- Carries a prosthetic thumb and its bending actuator, and swings 72° in the palm.
- Datum: swing axis, z = 0 on the gear hub's top face; x points to the thumb.
- Below: hub spigot 5.5 mm wide, 2 mm high; M2 screws at x ±5.5. Above: a 5.5 mm bush, its flange resting at z 29.7.
- Actuator, 120 N: rod at z 9, front face at x 11.5, case 15 mm wide (11.6 below z 12.5), 33.5 mm long, z 3.5 to 25 (24.1 behind the axis), nose 6.6 mm wide, M3 thread 8 mm above the rod. Its lead comes out on top at the axis and leaves toward +y at x -5.
- Thumb: 4.5 mm pin at x 31, z 19.3, turning 30° either way. Its middle lug is 6.7 mm wide and its ears stand 12.1 mm apart. Opened, its heels press on this part with about 150 N.
- Room behind the axis: radius 23.6 mm to z 24.7, 9.5 mm to z 26.7, 5.8 mm above. A worm passes 11.4 mm from the axis, up to z 2.6.
- 200 a year.

Two bearings, an actuator and a hinge meet here in very little space. Printed PA12 lets me wrap a closed socket round the actuator and grow the hinge arm out of it. At 200 a year a mould with such cores has no case.

The socket's side walls are 1.4 mm thick, and the closed box makes them stiff. The actuator slides in from behind and is screwed to the front wall. Both swing bearings sit in one 5.5 mm bore, reamed in a single pass, so they line up whatever the print does.

The hinge cheeks are 2.2 mm thick and fit between the thumb's lug and its ears with 0.25 mm a side. The slot between them ends in 2.5 mm radii, since the opened thumb's heels bend the cheeks there. The arm's root flares to the socket's full 18 mm width over 5 mm. Behind the axis, roof and foot are rounded, to swing clear of the palm and the worm.

The model, in FreeCAD:

```python
"""Thumb metacarpal. Heights are the hand's: the gear hub's top face, z = 0 in the brief, lies at z = 33.7 here."""

import math
import FreeCAD as App
import Part
from FreeCAD import Vector

THUMB_BEND = 30
CASE_LONG, CASE_WIDE, CASE_NARROW, CASE_PALM, CASE_STEP, CASE_BACK = 33.5, 15, 11.6, -5.5, 3.5, 16
NOSE_D = 6.6
MOUNT_Y = 8
MOUNT_WALL = 3
MOUNT_SEAT = 4
LEAD_STEP = 0.9
CHEEK_IN = 3.6
CHEEK_OUT = 5.8
KNUCKLE_PIN = (4.5, 16.5, 3, 0.5, 6.72, 2)
HINGE = (31, 53)
THUMB_ROD_Z = 42.7
THUMB_CASE_X = 11.5
HINGE_R = 6
HEEL_R = 8.3
HEEL_ANGLES = (-105, -65)
FORK_DEEP, FORK_R = 9.5, 2.5  # the slot between the metacarpal's cheeks, from the hinge, and the radius at its root
CARRIER_REAR, CARRIER_WALL, BRIDGE_Z, CARRIER_TOP, BRIDGE_R, BLEND_LONG = -10, 1.5, 60.1, 63.4, 5.4, 5
BUSH_D = 5.5
THUMB_LEAD_X = -5
MODULE = 0.6
WHEEL_TEETH = 40
WORM_D = 8
WORM_Z = 31.7
WHEEL_THICK = 4
WHEEL_SCREW_R = 5.5
CARRIER_Z = WORM_Z + WHEEL_THICK / 2
GEAR_CENTRES = (MODULE * WHEEL_TEETH + WORM_D) / 2


def turned(point, angle):
    """A pair (x, z) turned about the origin by that angle, from x toward z."""
    c, s = math.cos(math.radians(angle)), math.sin(math.radians(angle))
    return point[0] * c - point[1] * s, point[0] * s + point[1] * c


def across(y, z, x=0):
    """A place whose z axis points along x, its x axis along y and its y axis up."""
    return App.Placement(Vector(x, y, z), App.Rotation(Vector(0, 1, 0), Vector(0, 0, 1), Vector(1, 0, 0), "ZXY"))


def block(x0, x1, y0, y1, z0, z1):
    return Part.makeBox(x1 - x0, y1 - y0, z1 - z0, Vector(x0, y0, z0))


def rounded_block(x0, x1, y0, y1, z0, z1, radius):
    """A block whose four edges along z are rounded."""
    box = block(x0, x1, y0, y1, z0, z1)
    upright = [e for e in box.Edges if e.BoundBox.XLength < 0.01 and e.BoundBox.YLength < 0.01]
    return box.makeFillet(radius, upright)


def prism(points, direction):
    """The polygon through those points, extruded."""
    return Part.Face(Part.makePolygon(points + points[:1])).extrude(direction)


def mount_bore(reach):
    """In an actuator's frame: the holes of its nose and of its screw, and the room for that screw's head and key."""
    return [
        Part.makeCylinder(1.7, MOUNT_SEAT + 1, Vector(0, MOUNT_Y, -1)),
        Part.makeCylinder(3, reach - MOUNT_SEAT, Vector(0, MOUNT_Y, MOUNT_SEAT)),
        Part.makeCylinder(NOSE_D / 2 + 0.1, MOUNT_WALL),
    ]


def case_body(z0, z1, grown=0.0, back=CASE_BACK):
    """The actuator's outline across its rod, extruded from z0 to z1 in the actuator's frame."""
    wide, narrow = CASE_WIDE / 2 + grown, CASE_NARROW / 2 + grown
    upper = rounded_block(-wide, wide, CASE_STEP - grown, back + grown, z0, z1, 1)
    lower = rounded_block(-narrow, narrow, CASE_PALM - grown, CASE_PALM - grown + 15, z0, z1, 3)
    return upper.fuse(lower).removeSplitter()


def polar(radius, angle, about=(0, 0)):
    x, y = turned((radius, 0), angle)
    return about[0] + x, about[1] + y


THUMB_CASE_PLACE = across(0, THUMB_ROD_Z, THUMB_CASE_X)
case_matrix = THUMB_CASE_PLACE.toMatrix()

side, end = CASE_WIDE / 2 + CARRIER_WALL, THUMB_CASE_X + MOUNT_WALL
roof, stop = THUMB_ROD_Z + CASE_BACK, HEEL_ANGLES[0] - THUMB_BEND
low = polar(HEEL_R + 1, stop, HINGE)

# closed socket round the actuator, on a foot for the worm wheel
socket = case_body(CARRIER_REAR - THUMB_CASE_X, MOUNT_WALL, CARRIER_WALL, BRIDGE_Z - THUMB_ROD_Z - CARRIER_WALL)
foot_side = CASE_NARROW / 2 + CARRIER_WALL
foot = block(CARRIER_REAR, end, -foot_side, foot_side, CARRIER_Z, CARRIER_Z + 8)
carrier = socket.transformed(case_matrix).fuse(foot).removeSplitter()
carrier = carrier.cut(prism(
    [Vector(end - 4, -side, CARRIER_Z), Vector(end, -side, CARRIER_Z), Vector(end, -side, CARRIER_Z + 3)],
    Vector(0, 2 * side, 0)))

# roof and foot are round at the rear: the one clears the palm, and the other the worm
for z, radius, high in ((roof - LEAD_STEP, side + 0.1, 5), (CARRIER_Z, GEAR_CENTRES - WORM_D / 2 - MODULE - 0.3, 3)):
    rear = block(-30, 0, -15, 15, z, z + high)
    carrier = carrier.cut(rear.cut(Part.makeCylinder(radius, high, Vector(0, 0, z))))

# bridge with the upper bush
z, high = BRIDGE_Z - 1, CARRIER_TOP - BRIDGE_Z + 1
bridge = Part.makeCylinder(BRIDGE_R, high, Vector(0, 0, z)).fuse(prism(
    [Vector(0, 4.5, z), Vector(0, -4.5, z), Vector(end, -CHEEK_OUT, z), Vector(end, CHEEK_OUT, z)],
    Vector(0, 0, high))).removeSplitter()
carrier = carrier.fuse(bridge).removeSplitter()

# arm with the hinge's cheeks, whose shoulders stop the opened thumb; its root flares into both side walls
outline = [
    (HINGE[0], HINGE[1] + HINGE_R),
    (end + BLEND_LONG, HINGE[1] + HINGE_R),
    (end, CARRIER_TOP),
    (end, low[1]),
    low,
    polar(HINGE_R, stop, HINGE),
]
points = [Vector(x, -CHEEK_OUT, z) for x, z in outline]
tip = polar(HINGE_R, -20, HINGE)
knuckle = Part.Arc(points[-1], Vector(tip[0], -CHEEK_OUT, tip[1]), points[0]).toShape()
arm = Part.Face(Part.Wire([Part.makePolygon(points), knuckle])).extrude(Vector(0, 2 * CHEEK_OUT, 0))
arm = arm.cut(Part.makeCylinder(
    KNUCKLE_PIN[0] / 2, 2 * CHEEK_OUT + 2, Vector(HINGE[0], -CHEEK_OUT - 1, HINGE[1]), Vector(0, 1, 0)))
flare = prism(
    [Vector(end, -side, low[1]), Vector(end + BLEND_LONG, -CHEEK_OUT, low[1]),
     Vector(end + BLEND_LONG, CHEEK_OUT, low[1]), Vector(end, side, low[1])],
    Vector(0, 0, roof - LEAD_STEP - low[1]))
carrier = carrier.fuse(arm).removeSplitter()
carrier = carrier.fuse(flare).removeSplitter()
carrier = carrier.cut(rounded_block(
    HINGE[0] - FORK_DEEP, HINGE[0] + FORK_DEEP, -CHEEK_IN, CHEEK_IN, CARRIER_Z, CARRIER_TOP, FORK_R))

# the actuator goes in from the rear; its lead leaves by a notch in the top of the side wall at +y
carrier = carrier.cut(case_body(-CASE_LONG, 0, 0.1).transformed(case_matrix))
for bore in mount_bore(12):
    carrier = carrier.cut(bore.transformed(case_matrix))
carrier = carrier.cut(block(CARRIER_REAR, THUMB_LEAD_X + 2.5, CASE_WIDE / 2 - 2, side, roof - 3, BRIDGE_Z))

# one bore for the wheel's hub and the upper bush; inserts of the wheel's screws
carrier = carrier.cut(Part.makeCylinder(BUSH_D / 2, CARRIER_TOP))
for x in (WHEEL_SCREW_R, -WHEEL_SCREW_R):
    carrier = carrier.cut(Part.makeCylinder(1.5, 5, Vector(x, 0, CARRIER_Z)))

result = carrier.removeSplitter()
Part.show(result)
```
